A drive chain on a muddy-ground carrier is tensioned by moving an idler wheel up or down. The idler's M16 bolt is clamped between two supports; this part is the outer one.

Requirements, from the vertical line through the bolt and the height of the drive shaft:
- The bolt must clamp at any height from 15 to 65 mm below the shaft.
- The part is carried by a 50 mm square steel tube running parallel to the bolt. The tube's near side is 50 mm from the bolt's line, and its underside is 23 mm below the shaft.
- The stack between the two supports is 88 mm long, so the faces must be flat.
- With a worn chain at peak torque, this support takes 3 kN upward.
- Nothing lower than 100 mm below the shaft, for ground clearance.
- 1,200 a year.

A flat plate does this job: it needs one slot and an edge that fits the tube. It is laser cut from 6 mm S235, which gives the slot and outline in one operation with nothing to bend.

The slot is 17 mm wide, with 50 mm between its end centres, so the M16 bolt reaches the whole range. At least 12 mm of plate stays round it. The lowest edge is 86 mm below the shaft, inside the limit.

The outline has a notch that wraps the tube's corner, with about 43 mm of edge against its side and 42 mm under it. Welds on two faces at right angles keep the plate from peeling off. Beside the tube the plate is 83 mm deep, so 3 kN at 50 mm gives 3,000 × 50 ÷ 6,900 = 22 MPa, and mild steel is ample.

The part in FreeCAD (millimetres):

```python
"""Idler hanger. It holds the outer end of an idler's bolt, and is welded to the side and the underside of the square tube."""

import FreeCAD as App
import Part
from FreeCAD import Vector

RAIL_Z = 277
RAIL = 50
DRIVE_Z = 300
IDLER_OFF = 115
IDLER_SLOT = (15, 65)
IDLER_HOLE = 17
MOTOR_PLATE_T = 6
STUB_OFF = 190
HANGER_EDGE, HANGER_TOP, MOTOR_PLATE_BOTTOM = 22, 20, -86


def idler_slot():
    r = IDLER_HOLE / 2
    top, bottom = -IDLER_SLOT[0], -IDLER_SLOT[1]
    edges = [
        Part.Arc(Vector(r, top, 0), Vector(0, top + r, 0), Vector(-r, top, 0)).toShape(),
        Part.LineSegment(Vector(-r, top, 0), Vector(-r, bottom, 0)).toShape(),
        Part.Arc(Vector(-r, bottom, 0), Vector(0, bottom - r, 0), Vector(r, bottom, 0)).toShape(),
        Part.LineSegment(Vector(r, bottom, 0), Vector(r, top, 0)).toShape(),
    ]
    return Part.Face(Part.Wire(edges))


face, under, slot = STUB_OFF - RAIL / 2 - IDLER_OFF, RAIL_Z - DRIVE_Z, idler_slot()
points = [(-HANGER_EDGE, MOTOR_PLATE_BOTTOM), (HANGER_EDGE, MOTOR_PLATE_BOTTOM), (face + RAIL - 8, under - 6), (face + RAIL - 8, under),
          (face, under), (face, HANGER_TOP), (face - 6, HANGER_TOP), (-HANGER_EDGE, 0)]
outline = Part.makePolygon([Vector(x, y, 0) for x, y in points + points[:1]])
hanger = Part.Face(outline).extrude(Vector(0, 0, MOTOR_PLATE_T))
corners = [e for e in hanger.Edges
           if abs(e.CenterOfMass.z - MOTOR_PLATE_T / 2) < 0.01 and e.CenterOfMass.x < HANGER_EDGE + 0.01]
hanger = hanger.makeFillet(12, corners)
hanger = hanger.cut(slot.extrude(Vector(0, 0, MOTOR_PLATE_T)))

result = hanger
Part.show(result)
```
